This is the floor of a small racing drone and carries everything else, with x across and y aft from the midpoint between the end motors, in mm. Motors sit at (0, ±60) and (±42, 2), each on four M2 screws on a 9 circle with a 4 shaft clip below; boards use a 20 x 20 M2 pattern centred at (0, 12), posts 3.8 across take M2 screws from below at (±14.6, -12.3) and (0, 30.1), and a 12 battery strap wraps the body at y = 12. Two upright plates, 1.5 ±0.2 thick with inner faces 19 apart, each stand on a tab 3 wide and 2.3 long at y = -14.3. Any motor may take 50 N up or down in a crash; we need 2,000 a year, as light as possible.

The 50 N knock decides the section. Flying plates are carbon fibre epoxy laminate, allowed 360 MPa; the phenolic laminate listed is for trial cuts and must not fly. Arms and body are routed as one piece, which saves joints and screws.

At 2.5 mm thick, the nose arm sees 190 MPa in its root blend, 28.7 mm from the motor. Near the rear board holes 14.2 mm of width remains, and a nose knock with the body held just behind there gives 275 MPa; a 2 mm plate would see 430 MPa. If the tail arm is pinned instead, even the 2.5 mm plate breaks at that arm's root.

The side arms sweep 26.5 degrees, so they join the body ahead of the strap's recesses, 1 mm deep. Two slots of 22 x 4.5 mm offer the strap a second path.

Each tab slot is 1.9 x 3.1 mm, with 0.1 mm of room inside the upright plate and the rest outside for thick sheet. Corner reliefs let a square tab enter, and a 0.3 mm chamfer guides it. The 2.3 mm tab stays inside the plate.

The model, in FreeCAD:

```python
"""Bottom plate."""

import math
import FreeCAD as App
import Part
from FreeCAD import Vector

Z = Vector(0, 0, 1)

BOTTOM_T = 2.5
PLATE_T = 1.5  # the two upright plates
SHEET_TOL = 0.2  # each way, on the thickness
FIT_TOL = 0.05  # each way, on the faces of the joints, which get a finish pass
JOINT_PLAY = 2 * FIT_TOL
JOINT_W = PLATE_T + SHEET_TOL + JOINT_PLAY  # takes the thickest sheet
RELIEF_R = 0.6  # at the inside corners of the joints
RELIEF_LEAN = 30  # of the reliefs in a slot
SLOT_CHAMFER = 0.3  # round the mouth of a tab's slot
SCREW_HOLE = 2.2
LONG_SPAN, CROSS_SPAN = 120, 84
SIDE_MOTOR_Y = 2
SWEEP = 26.5  # of the side arms, rearward
MOTOR_PCD = 9
MOTOR_BORE = 5  # clears the shaft end and its clip
NOSE_SEAT = App.Placement(Vector(0, -LONG_SPAN / 2, 0), App.Rotation(Z, 180))
TAIL_SEAT = App.Placement(Vector(0, LONG_SPAN / 2, 0), App.Rotation(Z, 0))
RIGHT_SEAT = App.Placement(Vector(CROSS_SPAN / 2, SIDE_MOTOR_Y, 0), App.Rotation(Z, SWEEP - 90))
LEFT_SEAT = App.Placement(Vector(-CROSS_SPAN / 2, SIDE_MOTOR_Y, 0), App.Rotation(Z, 90 - SWEEP))
SEATS = [NOSE_SEAT, RIGHT_SEAT, TAIL_SEAT, LEFT_SEAT]
NECK_HALF, NECK_AT = 3.1, 6.1  # half width of an arm, at this distance from its motor
ARM_TAPER = 1  # degrees a side, widening toward the body
PAD_FLANK = [
    (NECK_HALF, -NECK_AT, 5),  # neck
    (6.1, -3.2, 1.3),  # pointed lobe
    (5.3, -1.6, 1.2),
    (5.7, 0, 4),  # rim round the motor
    (5.1, 2, 1.2),
    (5.6, 4.2, 2),  # corner lobe
    (4, 5.7, 1.7),
    (1.9, 5, 1.2),
]
PAD_TIP = (0, 7.9, 1.4)  # bumper
NOSE_ROOT, NOSE_BLEND_R = 34.7, 15  # a root is measured along the arm from its motor
SIDE_ROOT, SIDE_BLEND_R, CROTCH_R = 28.3, 3, 4
TAIL_ROOT, TAIL_BLEND_R = 25.6, 10
STACK_PITCH, STACK_Y = 20, 12  # 20 x 20 M2 board stack
BODY_HALF = 13.3
CHEEK = (15.7, -17.5, 10)  # bulge round a front post
SHOULDER_Y, SHOULDER_R = 25.7, 5
RECESS_DEPTH, RECESS_L, RECESS_RAMP, RECESS_R = 1, 14, 1.3, 1.5  # the battery strap lies in it
STRAP_SLOT_X, STRAP_SLOT_L, STRAP_SLOT_W = 4.8, 22, 4.5
POST_X, FRONT_POST_Y, REAR_POST_Y = 14.6, -12.3, 30.1
FRONT_POSTS = [Vector(POST_X, FRONT_POST_Y, 0), Vector(-POST_X, FRONT_POST_Y, 0)]
POSTS = [*FRONT_POSTS, Vector(0, REAR_POST_Y, 0)]
BAY_W = 19
TAB_Y = -14.3
TAB_W = 3
SLOT_INNER, SLOT_OUTER = BAY_W / 2 - JOINT_PLAY, BAY_W / 2 + JOINT_W
SLOT_W, SLOT_L = SLOT_OUTER - SLOT_INNER, TAB_W + JOINT_PLAY
MOTOR_SCREWS = [
    seat.multVec(App.Rotation(Z, angle).multVec(Vector(MOTOR_PCD / 2, 0, 0)))
    for seat in SEATS
    for angle in (45, 135, 225, 315)
]
STACK_SCREWS = [
    Vector(i * STACK_PITCH / 2, STACK_Y + j * STACK_PITCH / 2, 0) for i in (-1, 1) for j in (-1, 1)
]
STRAP_SLOTS = [Vector(side * STRAP_SLOT_X, STACK_Y, 0) for side in (1, -1)]
TAB_SLOTS = [Vector(side * (SLOT_INNER + SLOT_OUTER) / 2, TAB_Y, 0) for side in (1, -1)]


def seated(seat, corners):
    """Corners drawn about a motor seat, in the plate's coordinates."""
    placed = [(seat.multVec(Vector(x, y, 0)), r) for x, y, r in corners]
    return [(p.x, p.y, r) for p, r in placed]


def flipped(corners):
    """The other side of a symmetric outline, running on in the same direction."""
    return [(-x, y, r) for x, y, r in reversed(corners)]


def arm_edge(distance, radius):
    """A corner on an arm's edge, at a distance from its motor."""
    return (NECK_HALF + (distance - NECK_AT) * math.tan(math.radians(ARM_TAPER)), -distance, radius)


def arc_face(arcs):
    """The face inside a ring of three-point arcs joined by straight lines."""
    edges = []
    for i, (start, middle, end) in enumerate(arcs):
        edges.append(Part.Arc(start, middle, end).toShape())
        following = arcs[(i + 1) % len(arcs)][0]
        edges.append(Part.LineSegment(end, following).toShape())
    return Part.Face(Part.Wire(edges))


def rounded(corners):
    """The face inside a closed list of corners."""
    points = [Vector(x, y, 0) for x, y, _ in corners]
    arcs = []
    for i, (_, _, radius) in enumerate(corners):
        corner = points[i]
        back = (points[i - 1] - corner).normalize()
        ahead = (points[(i + 1) % len(points)] - corner).normalize()
        half = back.getAngle(ahead) / 2
        reach = radius / math.tan(half)
        inward = (back + ahead).normalize()
        middle = corner + inward * (radius / math.sin(half) - radius)
        arcs.append((corner + back * reach, middle, corner + ahead * reach))
    return arc_face(arcs)


def bottom_outline():
    (x0, y0, _), (x1, y1, _) = seated(RIGHT_SEAT, flipped([arm_edge(NECK_AT, 0), arm_edge(SIDE_ROOT, 0)]))
    crotch_y = y0 + (BODY_HALF - x0) * (y1 - y0) / (x1 - x0)  # the side arm's rear edge meets the body
    recess_front, recess_rear = STACK_Y - RECESS_L / 2, STACK_Y + RECESS_L / 2
    right = [
        *seated(NOSE_SEAT, flipped([arm_edge(NOSE_ROOT, NOSE_BLEND_R), *PAD_FLANK])),
        CHEEK,
        *seated(RIGHT_SEAT, [arm_edge(SIDE_ROOT, SIDE_BLEND_R), *PAD_FLANK, PAD_TIP, *flipped(PAD_FLANK)]),
        (BODY_HALF, crotch_y, CROTCH_R),
        (BODY_HALF, recess_front - RECESS_RAMP, RECESS_R),
        (BODY_HALF - RECESS_DEPTH, recess_front, RECESS_R),
        (BODY_HALF - RECESS_DEPTH, recess_rear, RECESS_R),
        (BODY_HALF, recess_rear + RECESS_RAMP, RECESS_R),
        (BODY_HALF, SHOULDER_Y, SHOULDER_R),
        *seated(TAIL_SEAT, [arm_edge(TAIL_ROOT, TAIL_BLEND_R), *PAD_FLANK]),
    ]
    return rounded([*seated(NOSE_SEAT, [PAD_TIP]), *right, *seated(TAIL_SEAT, [PAD_TIP]), *flipped(right)])


def strap_slot():
    r, y = STRAP_SLOT_W / 2, (STRAP_SLOT_L - STRAP_SLOT_W) / 2
    return arc_face([
        (Vector(r, y, 0), Vector(0, y + r, 0), Vector(-r, y, 0)),
        (Vector(-r, -y, 0), Vector(0, -y - r, 0), Vector(r, -y, 0)),
    ])


def tab_slot():
    # Takes the tab of an upright plate; each relief passes through its corner
    lean = math.radians(RELIEF_LEAN)
    x, y = SLOT_W / 2, SLOT_L / 2
    x_in, y_in = x - 2 * RELIEF_R * math.sin(lean), y - 2 * RELIEF_R * math.cos(lean)
    return arc_face([
        (Vector(x, y_in, 0), Vector(x, y, 0), Vector(x_in, y, 0)),
        (Vector(-x_in, y, 0), Vector(-x, y, 0), Vector(-x, y_in, 0)),
        (Vector(-x, -y_in, 0), Vector(-x, -y, 0), Vector(-x_in, -y, 0)),
        (Vector(x_in, -y, 0), Vector(x, -y, 0), Vector(x, -y_in, 0)),
    ])


def slot_lead_in():
    depth = 2 * SLOT_CHAMFER
    top_r = SLOT_W / 2 + SLOT_CHAMFER
    low_r = top_r - depth
    low_z = BOTTOM_T - depth
    y = (SLOT_L - SLOT_W) / 2
    rear = Part.makeCone(low_r, top_r, depth, Vector(0, y, low_z), Z, 180)
    front = rear.rotated(Vector(0, 0, 0), Z, 180)
    section = Part.makePolygon([
        Vector(-low_r, -y, low_z),
        Vector(low_r, -y, low_z),
        Vector(top_r, -y, BOTTOM_T),
        Vector(-top_r, -y, BOTTOM_T),
        Vector(-low_r, -y, low_z),
    ])
    middle = Part.Face(section).extrude(Vector(0, 2 * y, 0))
    return middle.multiFuse([rear, front]).removeSplitter()


through = Vector(0, 0, BOTTOM_T)
plate = bottom_outline().extrude(through)

strap, slot = strap_slot().extrude(through), tab_slot().extrude(through)
plate = plate.cut([strap.translated(place) for place in STRAP_SLOTS])
plate = plate.cut([slot.translated(place) for place in TAB_SLOTS])

lead_in = slot_lead_in()
for place in TAB_SLOTS:  # lead-in for a tab
    plate = plate.cut(lead_in.translated(place))

holes = [Part.makeCylinder(MOTOR_BORE / 2, BOTTOM_T, seat.Base) for seat in SEATS]
holes += [
    Part.makeCylinder(SCREW_HOLE / 2, BOTTOM_T, place)
    for place in [*MOTOR_SCREWS, *STACK_SCREWS, *POSTS]
]
plate = plate.cut(holes)

result = plate.removeSplitter()
Part.show(result)
```
